Design the visible cover of a wheeled robot base. It hides the frame and electronics round a flat metal deck. Heights are from the floor; x is across and y along, from the centre.

- Deck: 252 × 610 mm, corners of radius 8, top at 360. The cover ends flush with it.
- Steel aprons below: 478 × 718 mm outside, top edge at 236. The cover must overlap them from outside.
- Whole vehicle: at most 600 × 850 mm.
- Four ABS posts of 20 mm stand on the frame at (±190, ±141), with their tops at 357. They are glued to the cover's underside and screwed to the frame from below.
- Motor drives at (±168, ±63), each 76 × 118 mm, need an outlet for warm air above them.
- A status light at the front, 267 high: a bar 90 × 8 mm, with dots of 6 mm at x = ±63 and 3 mm at ±80.
- People brush against it. Dry rooms.
- 100 a year, and the look matters.

At 100 a year a large injection mould doesn't pay. One raised tool for vacuum forming does, with ABS sheet that thins to about 3 mm, trimmed on a router and painted.

The tool shapes the rest. The upright band, from 230 to 298, leans in by 3° so that the sheet comes off. Above it the sides slope to a top of 438 × 650 at 360. Sunk facets in all four slopes break up the large faces, and the outer edges have a radius of 6.

The rim measures 500 × 738 and hangs 6 mm below the aprons' top edge, which closes the joint to view. The deck opening is 254 × 612, so 1 mm stays open all round.

The router cuts everything the tool can't: 150 × 7 mm vents at x = ±138 over the drives, wedge-shaped vents towards the ends, and the light's windows with 0.5 mm of play. A seam groove 0.8 deep and stripes 1 deep leave about 2 mm of wall.

The part in build123d (millimetres):

```python
"""Shell."""

import math
from functools import cache
from build123d import *

PX = (1, 0, 0)
SIDES = (-1, 1)


def cos(degrees):
    return math.cos(math.radians(degrees))


def sin(degrees):
    return math.sin(math.radians(degrees))


def tan(degrees):
    return math.tan(math.radians(degrees))


def four(x, y):
    """A point and its three mirror images."""
    return [(i * x, j * y) for i in SIDES for j in SIDES]


SHELL_W, SHELL_L, SHELL_R, SHELL_WALL, SHELL_EDGE = 500, 738, 65, 3, 6
SHELL_DRAFT = 3  # the upright band leans in to leave its forming tool
SHELL_Z, BELT_LINE_Z, DECK_Z = 230, 298, 360
TOP_W, TOP_L, TOP_R = 438, 650, 45
NOSE_FACET, FLANK_FACET = (82, 141, 7), (120, 215, 5)  # half widths at the belt line and at the top, and depth
STRIPE_X, STRIPE_W, STRIPE_DEPTH = 160, 32, 1
STRIPES = [(-175, 50), (-80, 14), (0, 14), (80, 14), (175, 50)]  # y, length
VENT_X, VENT_W, VENT_L, END_VENT_YS, END_VENT_W, END_VENT_R = 138, 7, 150, (234, 290), 18, 3.4  # the end vents are wedges
SEAM_Z, SEAM_W, SEAM_DEPTH = BELT_LINE_Z - 2, 1.5, 0.8
LIGHT_Z, LIGHT_L, LIGHT_H, LIGHT_DOTS = 267, 90, 8, [(63, 6), (80, 3)]  # dots: x, diameter
DECK_W = 252
DECK_L = 610
DECK_R = 8


def outline(points, plane=Plane.XY, radii=None):
    """A closed sketch; radii maps the number of a corner to its fillet."""
    with BuildSketch() as sketch:
        with BuildLine():
            Polyline(*points, close=True)
        make_face()
        for k, r in (radii or {}).items():
            fillet(sketch.vertices().sort_by_distance((*points[k], 0))[0], r)
    return plane * sketch.sketch


def both_halves(right):
    """A symmetric outline from its right half."""
    return [*right, *[(-x, y) for x, y in reversed(right) if x]]


BAND_FALL = (BELT_LINE_Z - SHELL_Z) * tan(SHELL_DRAFT)
NOSE_LEAN, FLANK_LEAN = (math.degrees(math.atan2((low - top) / 2 - BAND_FALL, DECK_Z - BELT_LINE_Z)) for low, top in ((SHELL_L, TOP_L), (SHELL_W, TOP_W)))
LIGHT_PLANE = Plane(origin=(0, -SHELL_L / 2 + (LIGHT_Z - SHELL_Z) * tan(SHELL_DRAFT), LIGHT_Z), x_dir=PX, z_dir=(0, -cos(SHELL_DRAFT), sin(SHELL_DRAFT)))


def creases(solid):
    """The edges at which two faces meet at an angle."""
    normals = {}
    for face in solid.faces():
        for edge in face.edges():
            normals.setdefault(edge, []).append(face.normal_at(edge.position_at(0.5)))
    return [edge for edge, both in normals.items() if both[0].get_angle(both[-1]) > 3]


@cache
def shell_body(wall, below=0):
    """The shell as a solid, set in by wall and carried on below its rim."""
    knee = wall * tan((NOSE_LEAN + FLANK_LEAN) / 4)
    rim, belt = wall - below * tan(SHELL_DRAFT), wall + BAND_FALL - knee * tan(SHELL_DRAFT)
    nose, flank = (wall * tan(45 - lean / 2) for lean in (NOSE_LEAN, FLANK_LEAN))
    with BuildPart() as body:
        for z, w, l, r in ((SHELL_Z - below, SHELL_W - 2 * rim, SHELL_L - 2 * rim, SHELL_R - rim),
                           (BELT_LINE_Z - knee, SHELL_W - 2 * belt, SHELL_L - 2 * belt, SHELL_R - belt),
                           (DECK_Z - wall, TOP_W - 2 * flank, TOP_L - 2 * nose, TOP_R - flank)):
            with BuildSketch(Plane.XY.offset(z)):
                RectangleRounded(w, l, r)
        loft(ruled=True)
        for turn, reach, lean, (low, high, depth) in [(k, SHELL_L, NOSE_LEAN, NOSE_FACET) for k in (0, 180)] + [(k, SHELL_W, FLANK_LEAN, FLANK_FACET) for k in (90, 270)]:
            slope = Rot(0, 0, turn) * Plane(origin=(0, BAND_FALL - reach / 2, BELT_LINE_Z), x_dir=PX, z_dir=(0, -cos(lean), sin(lean))).location
            spread = (high - low) * cos(lean) / (DECK_Z - BELT_LINE_Z)
            facets = []
            for height in (-depth - wall, 6):  # a sunk facet with walls at 45 degrees
                grow = (height + wall * math.sqrt(2)) * math.hypot(1, spread)
                facets.append(outline(both_halves([(low + grow + s * spread, s) for s in (-30, 100)]), Plane(slope).offset(height)))
            facet = loft(facets, mode=Mode.PRIVATE)
            floor = facet.faces().sort_by(SortBy.AREA)[-2]
            add(facet.fillet(SHELL_EDGE - SHELL_WALL + wall, [e for e in floor.edges() if abs(e.tangent_at(0.5).Z) > 0.1]), mode=Mode.SUBTRACT)
        fillet([e for e in creases(body.part) if e.center().Z > SHELL_Z + 1], SHELL_EDGE - wall)
    return body.part


def light_windows(play):
    with BuildSketch() as windows:
        SlotOverall(LIGHT_L + play, LIGHT_H + play)
        for x, d in LIGHT_DOTS:
            with Locations((-x, 0), (x, 0)):
                Circle((d + play) / 2)
    return windows.sketch


def vents():
    inner, (near, far) = VENT_X - VENT_W / 2, END_VENT_YS
    with BuildSketch() as slots:
        with Locations((-VENT_X, 0), (VENT_X, 0)):
            SlotOverall(VENT_L, VENT_W, rotation=90)
        for i, j in four(1, 1):
            wedge = [(i * x, j * y) for x, y in ((inner, near), (inner + VENT_W, near), (inner + END_VENT_W, far), (inner, far))]
            add(outline(wedge[::i * j], radii=dict.fromkeys(range(4), END_VENT_R)))
    return slots.sketch


SEAM_INSET = BAND_FALL + SEAM_DEPTH


@cache
def make_shell():
    with BuildPart() as shell:
        add(shell_body(0))
        add(shell_body(SHELL_WALL, 5), mode=Mode.SUBTRACT)
        with BuildSketch(Plane.XY.offset(DECK_Z)):
            RectangleRounded(DECK_W + 2, DECK_L + 2, DECK_R + 1)
            add(vents())
        extrude(amount=-2 * SHELL_WALL, mode=Mode.SUBTRACT)
        with BuildSketch(Plane.XY.offset(SEAM_Z)):  # the seam along the belt line
            Rectangle(SHELL_W + 10, SHELL_L + 10)
            RectangleRounded(SHELL_W - 2 * SEAM_INSET, SHELL_L - 2 * SEAM_INSET, SHELL_R - SEAM_INSET, mode=Mode.SUBTRACT)
        extrude(amount=SEAM_W, mode=Mode.SUBTRACT)
        with BuildSketch(Plane.XY.offset(DECK_Z)):
            for y, length in STRIPES:
                with Locations((-STRIPE_X, y), (STRIPE_X, y)):
                    RectangleRounded(STRIPE_W, length, 4)
        extrude(amount=-STRIPE_DEPTH, mode=Mode.SUBTRACT)
        extrude(LIGHT_PLANE * light_windows(0.5), amount=2 * SHELL_WALL, both=True, mode=Mode.SUBTRACT)
    return shell.part


result = make_shell()
```
